Two round service openings at a robot's elbow need lids, one on each side; make one design fit both. That is 600 lids a year.

Each opening is 68 mm across, in a flat machined face at least 103 mm across. Around it are four M4 threads, at least 8 mm deep, at 90° on an 80 mm circle centred on the opening. A 1 mm rubber ring lies between face and lid and must be squeezed evenly to 0.8 mm, or splashes get in. The lid carries no working load, but the arm swings at head height among hoses and sleeves, and hirers knock it against benches. Nothing on the outside may catch.

Rubber needs a stiff lid: the screws are 57 mm apart, and a thin sheet would bow between them. I turn the lid from 6061 bar, then drill and paint it. Turning gives a flat seat and a rounded rim together.

It is 102 mm across, just inside the smaller face, and 6 mm thick. The rim has a 4 mm radius, so a sleeve or hose slides off. Inside the opening the back is relieved by 2 mm. That leaves 4 mm of metal to take knocks, and a flat ring from 68 mm outward to press the rubber.

Four 4.5 mm holes sit in counterbores 8 mm across and 2.5 mm deep. Button heads of M4 screws are 2.2 mm high and disappear in them, with 3.5 mm of metal left underneath. The square screw pattern lets the same lid fit either side in any of four positions.

The model, in FreeCAD:

```python
"""Elbow cover."""

import math
import FreeCAD as App
import Part
from FreeCAD import Vector

CLEAR = {3: 3.4, 4: 4.5, 5: 5.5, 6: 6.6, 8: 9, 12: 13.5}
COVER_T = 6
ELBOW_COVER, ELBOW_PCD, ELBOW_OPENING = 102, 80, 68


def polar(radius, angle, z=0):
    """The point that lies so far out along a ray."""
    a = math.radians(angle)
    return Vector(radius * math.cos(a), radius * math.sin(a), z)


def ring(pcd, count, start=0):
    return [polar(pcd / 2, start + 360 * k / count) for k in range(count)]


def round_cover_holes(points, m, t):
    """Counterbores that sink the screws' heads."""
    tools = []
    for p in points:
        tools.append(Part.makeCylinder(CLEAR[m] / 2, t, p))
        tools.append(Part.makeCylinder(8 / 2, 2.5, p + Vector(0, 0, t - 2.5)))
    return tools


def round_cover(d, t, edge, opening, points, m):
    """A dished lid with a rounded rim; z = 0 is its seat."""
    lid = Part.makeCylinder(d / 2, t)
    rim = [e for e in lid.Edges if abs(e.CenterOfMass.z - t) < 1e-6]
    lid = lid.makeFillet(edge, rim)
    dish = Part.makeCone(opening / 2, opening / 2 - 2, 2)
    return lid.cut([dish] + round_cover_holes(points, m, t))


result = round_cover(ELBOW_COVER, COVER_T, 4, ELBOW_OPENING, ring(ELBOW_PCD, 4), 4)
Part.show(result)
```
